A camera drone's two front motors each stand on an arm clamped between two deck plates. One shape should serve left and right. Datum: the motor's axis, with x along the arm, outward positive.

- Motor foot: four M3 screws from below on a 19 mm circle, at 45 degrees to the arm. A screw head 6.4 mm across turns in the middle, 1 mm below the foot.
- The motor's bell, 33.5 mm across, should not be the first thing to hit a wall.
- Deck screws: M3 at x -108 and -129; they locate the arm.
- The arm points 6 degrees forward of square to the body. Its root meets the opposite arm's on the centre line, 143.5 mm from the motor.
- Three 2.3 mm leads lie side by side along the top.
- Thrust: up to 25 N upward. Lift at the motor: under 1 mm, with the decks taken as rigid.
- 4,000 a year; no carbon sheet.

Stiffness sets the section. With a neck of 10.5 x 6 mm, I is 189 mm4, and 25 N at 108 mm lifts the motor 25 x 108^3 / (3 x 72,000 x 189) = 0.8 mm in aluminium. The neck is also wide enough for the three leads.

Toward the outer deck screw the arm widens to about 14 mm. Less the 3.1 mm hole, that leaves 65 mm3 and a stress of 42 MPa. Crashes load it far harder, so I use 7075-T6 for its yield of about 500 MPa. It is routed from 6 mm sheet, tumbled and anodised.

The motor pad is 25 mm wide, with an 8 mm opening for the turning screw head. A bumper reaches 23.5 mm from the axis, 6.7 mm beyond the bell, and leans 4.5 mm aft. The root is cut 6 degrees off square to butt on its partner. All holes go straight through, so the right arm is the left one turned over.

The model, in FreeCAD:

```python
"""Front arm."""

import math
import FreeCAD as App
import Part
from FreeCAD import Vector

ARM_T = 6
FRONT_MOTOR, FRONT_SWEEP, FRONT_BOLTS = (143.5, -94.5), -6, (108, 129)
NECK_W, ROOT_W, PAD_W, PAD_NOSE = 10.5, 14.5, 25, 23.5
BUTT_W = 9  # the roots of a left and a right arm butt on the centre line
NECK_FROM, NECK_TO = 22, 82
FRONT_NOSE_AFT = 4.5  # the front arms' bumpers lean aft, so the right arm is the left one turned over
SHAFT_OPENING = 8
M3_CLEAR = 3.2
M3_CLOSE = 3.1
MOTOR_PCD = 19


def outline(corners):
    """A face from corners (x, y, radius)."""
    edges, ends = [], []
    for before, (x, y, r), after in zip([corners[-1], *corners], corners, [*corners[1:], corners[0]]):
        at = Vector(x, y, 0)
        a, b = (Vector(*before[:2], 0) - at).normalize(), (Vector(*after[:2], 0) - at).normalize()
        half = a.getAngle(b) / 2
        ends.append((at + a * (r / math.tan(half)), at + b * (r / math.tan(half)), at + (a + b).normalize() * (r / math.sin(half) - r), r))
    for (start, end, middle, r), following in zip(ends, [*ends[1:], ends[0]]):
        if r:
            edges.append(Part.Arc(start, middle, end).toShape())
        edges.append(Part.LineSegment(end, following[0]).toShape())
    return Part.Face(Part.Wire(edges))


motor = FRONT_MOTOR
sweep = FRONT_SWEEP
bolts = FRONT_BOLTS
nose_aside = FRONT_NOSE_AFT

edge = [(6, PAD_W / 2, 8), (-6, PAD_W / 2, 8), (3 - NECK_FROM, NECK_W / 2, 9), (-NECK_TO - 2, NECK_W / 2, 40), (4 - bolts[0], ROOT_W / 2, 40)]
butt = [((y * math.sin(math.radians(sweep)) - motor[0]) / math.cos(math.radians(sweep)), y, 1) for y in (BUTT_W / 2, -BUTT_W / 2)]
nose = [(13, nose_aside / 3 - 8, 8), (PAD_NOSE, nose_aside - 3.5, 3.5), (PAD_NOSE, nose_aside + 3.5, 3.5), (13, nose_aside / 3 + 8, 8)]
part = outline([*nose, *edge, *butt, *((x, -y, r) for x, y, r in reversed(edge))]).extrude(Vector(0, 0, ARM_T))

holes = [Part.makeCylinder(SHAFT_OPENING / 2, ARM_T)]
for angle in (45, 135, 225, 315):
    a = math.radians(angle)
    holes.append(Part.makeCylinder(M3_CLEAR / 2, ARM_T, Vector(MOTOR_PCD / 2 * math.cos(a), MOTOR_PCD / 2 * math.sin(a), 0)))
for s in bolts:
    holes.append(Part.makeCylinder(M3_CLOSE / 2, ARM_T, Vector(-s, 0, 0)))

result = part.cut(holes)
Part.show(result)
```
